- Lower plate of a small classroom claw: it carries a micro servo below and two geared jaws above, and bolts to the host. Users should see the gears through it.
- Datum: midway between the jaw pivots; x to the rear, y sideways, in mm.
- Pivots: M3 screws from below at (0, ±12.1), standing fast, up to 18 N sideways each. Jaw teeth reach 13 from each pivot, but never past y = ±24.4, and need covering.
- Servo: its shoulder bears on the underside. Round its shaft at (16.9, 5.3) is a tower 11.6 across and 4 high; a boss 5.6 across, as high, stands at (16.9, -1.3). M2 screws enter from below at (16.9, ±13.9).
- The shaft ends 7 above the shoulder. A pinion 14 across runs 0.2 above the plate and needs 1.5 of shaft.
- Host's M3 bolts: (31.5, ±3.5), (39, ±6), (45, 0), (45, ±11.5).
- Indoors; 3,000 a year.

The shaft limits the thickness: 7 - 0.2 - 1.5 leaves 5.3 mm, and the tower needs at least 4. Clear acrylic of 5 mm fits, shows the gears and is laser-cut without tooling. Cast sheet sold as 5 mm can be thicker than 5.3, so the sheets are gauged and only those of 4.85 to 5.05 mm are used; the thickest still leaves the pinion 7 - 0.2 - 5.05 = 1.75 mm of shaft.

A keyhole takes the tower and boss with 0.2 mm all round. The screws form their own threads, so no nuts are needed. Their pilots are 2.7 and 1.7 mm, wide because acrylic splits, and are drilled with a small countersink below, where the screws enter.

Two faceted lobes cover the jaw teeth. Behind them the plate narrows to 36 mm, which leaves 4.1 mm from each servo screw's axis to the edge. A tab 28.8 mm wide runs back to x = 49.8 for the host's bolts, with 3.6 mm clearance holes. The outer rear holes keep only 1.1 mm of wall at the side, the plate's thinnest place.

CAD program (build123d, mm):

```python
"""Base plate."""

import math
from build123d import *

SHEET = 5
LEAD_IN = 0.3  # on the side of a hole where its screw enters
MODULE = 1
JAW_TEETH = 24  # of the whole wheel that each sector is part of
PINION_TEETH = 12
MESH_PLAY = 0.2  # added to each centre distance, for 0.15 of backlash
LUG_PITCH = 27.8
SHAFT_Y = 5.3
TOWER_D = 11.6
IDLER_D = 5.6  # the small round beside the gear tower
IDLER_OFFSET = 6.6
M3_PILOT, M2_PILOT = 2.7, 1.7  # wide, as acrylic splits; the screws form their own thread, whose friction locks them
PIVOT_Y = (MODULE * JAW_TEETH + MESH_PLAY) / 2
PINION_CENTRES = MODULE * (JAW_TEETH + PINION_TEETH) / 2 + MESH_PLAY
SERVO_X = math.sqrt(PINION_CENTRES**2 - (PIVOT_Y - SHAFT_Y) ** 2)
PIVOTS = [(0, PIVOT_Y), (0, -PIVOT_Y)]
LUG_SCREWS = [(SERVO_X, LUG_PITCH / 2), (SERVO_X, -LUG_PITCH / 2)]
FRONT_X = -13.3
NOTCH_Y = 5
NOTCH_DEPTH = 2.1
LOBE_Y = 24.9
LOBE_FACET = 7.6
LOBE_REAR_X = 5.6
WAIST_Y = 18
REAR_X = 28.3
TAB_Y = 14.4
TAB_END_X = 49.8
TAB_CORNER_R = 3.5
TAB_HOLE_D = 3.6
TAB_ROWS = [(31.5, 2, 7), (39, 2, 12), (45, 3, 11.5)]  # x, holes, pitch
KEYHOLE_PLAY = 0.4  # round the servo's gear tower


def plate_outline():
    """Two faceted lobes round the pivots, and the waist over the servo."""
    half = [
        (REAR_X, TAB_Y),
        (REAR_X - (WAIST_Y - TAB_Y), WAIST_Y),
        (LOBE_REAR_X + (LOBE_Y - WAIST_Y), WAIST_Y),
        (LOBE_REAR_X, LOBE_Y),
        (FRONT_X + LOBE_FACET, LOBE_Y),
        (FRONT_X, LOBE_Y - LOBE_FACET),
        (FRONT_X, NOTCH_Y),
        (FRONT_X + NOTCH_DEPTH, NOTCH_Y - NOTCH_DEPTH),
    ]
    with BuildSketch(mode=Mode.PRIVATE) as outline:
        Polygon(*half, *[(x, -y) for x, y in reversed(half)], align=None)
    return outline.sketch


def underside(points):
    """Places on a piece's lower face, for holes that are drilled from there."""
    return [Location((x, y, 0), (180, 0, 0)) for x, y in points]


def tab_holes():
    return [(x, (k - (count - 1) / 2) * pitch) for x, count, pitch in TAB_ROWS for k in range(count)]


outline = plate_outline()
with BuildPart() as base:
    with BuildSketch() as plan:
        add(outline)
        with Locations((REAR_X, 0)):
            Rectangle(TAB_END_X - REAR_X, 2 * TAB_Y, align=(Align.MIN, Align.CENTER))
        fillet(plan.vertices().group_by(Axis.X)[-1], TAB_CORNER_R)
        with Locations((SERVO_X, SHAFT_Y)):  # keyhole for the gear tower of a 9 g servo
            Circle((TOWER_D + KEYHOLE_PLAY) / 2, mode=Mode.SUBTRACT)
        with Locations((SERVO_X, SHAFT_Y - IDLER_OFFSET)):
            Circle((IDLER_D + KEYHOLE_PLAY) / 2, mode=Mode.SUBTRACT)
        with Locations(*tab_holes()):
            Circle(TAB_HOLE_D / 2, mode=Mode.SUBTRACT)
    extrude(amount=SHEET)
    with Locations(*underside(PIVOTS)):  # the pivot screws stand fast in their own threads, with their heads drawn against the plate
        CounterSinkHole(M3_PILOT / 2, M3_PILOT / 2 + LEAD_IN, SHEET, 90)
    with Locations(*underside(LUG_SCREWS)):  # at the lug pitch of a 9 g servo; the screws draw its shoulder against the plate
        CounterSinkHole(M2_PILOT / 2, M2_PILOT / 2 + LEAD_IN, SHEET, 90)

result = base.part
```
